- Sealing half of a two-piece CF160 flange on a vacuum chamber's arm. A separate bolt ring behind it turns freely until the bolts are tightened.
- Datum: the bolt ring's front face; depths run toward the chamber.
- Bolt ring: a pocket 171.4 mm across with its floor at a depth of 14, and a bore of 155 behind it. The floor pushes this part toward the cover.
- Copper gasket: 171.25 outside, 152.6 inside, 2 thick. The cover bites it on a 166.1 circle, with an edge 0.65 below its own face; this side must match.
- Arm tube: 152.4 outside, 146.4 inside, with its square end at 9.5. It is joined for good, with no gas trapped toward the vacuum.
- Clamping force: twenty M8 bolts at 12.5 kN, 250 kN in all.
- Bake: 200 °C.
- 75 pieces a year.

The bolt ring's pocket already surrounds the gasket and can centre it, so this part needs no rim. That leaves the knife edge open from the side, and a lathe can cut all of it. The part is turned from a forged 304L ring.

The tip lies on the 166.1 circle at a depth of 0.65, to mirror the cover's edge. Its flank falls at 20° right out to the rim.

An outside of 171.25 leaves 0.15 mm of play in the pocket, so the bolt ring can turn. The back lies at 14, on the pocket's floor. Between the chamfers they touch from 156 to 169.6 across, about 3,500 mm², so 250 kN presses with about 70 MPa.

The tube enters a 152.9 socket and stands on a shoulder at 9.5. It is welded from inside at the 148 bore, which leaves the gap round it open to the air.

CAD program (CadQuery, mm):

```python
"""Flange insert."""

import cadquery as cq
from math import radians, tan

CF160_RECESS = 171.4
CF160_KNIFE = 166.1
CF160_LAND = 9.5
KNIFE_DEEP = 0.65
KNIFE_TIP = 0.1
KNIFE_FLANK = 20
KNIFE_BACK = 70
RECESS_FLOOR = 1.2
GASKET_PLAY = 0.15
RIM_CHAMFER = 0.8
SMALL_EDGE = 0.3
ARM_PLAY = 0.5
ARM_D = 152.4
ARM_FLANGE_BORE = 148
INSERT_BACK = 14


def profile(*corners):
    """Half section of a turned piece, from (diameter, z) corners."""
    return cq.Workplane("XZ").polyline([(d / 2, z) for d, z in corners]).close()


def knife(diameter, outside):
    """(diameter, z) corners of the knife edge: its flank from the outside diameter inward, the narrow turned flat of its tip, and its foot."""
    back = diameter - 2 * KNIFE_TIP
    return [
        (outside, KNIFE_DEEP + (outside - diameter) / 2 * tan(radians(KNIFE_FLANK))),
        (diameter, KNIFE_DEEP),
        (back, KNIFE_DEEP),
        (back - 2 * (RECESS_FLOOR - KNIFE_DEEP) / tan(radians(KNIFE_BACK)), RECESS_FLOOR),
    ]


outside, socket = CF160_RECESS - GASKET_PLAY, ARM_D + ARM_PLAY

result = (
    profile(
        *knife(CF160_KNIFE, outside),
        (ARM_FLANGE_BORE, RECESS_FLOOR),
        (ARM_FLANGE_BORE, CF160_LAND),
        (socket, CF160_LAND),
        (socket, INSERT_BACK),
        (outside, INSERT_BACK),
    )
    .revolve(360, (0, 0, 0), (0, 1, 0))
    .faces(">Z").edges(cq.selectors.RadiusNthSelector(-1)).chamfer(RIM_CHAMFER)
    .faces(">Z").edges(cq.selectors.RadiusNthSelector(0)).chamfer(SMALL_EDGE)
)
```
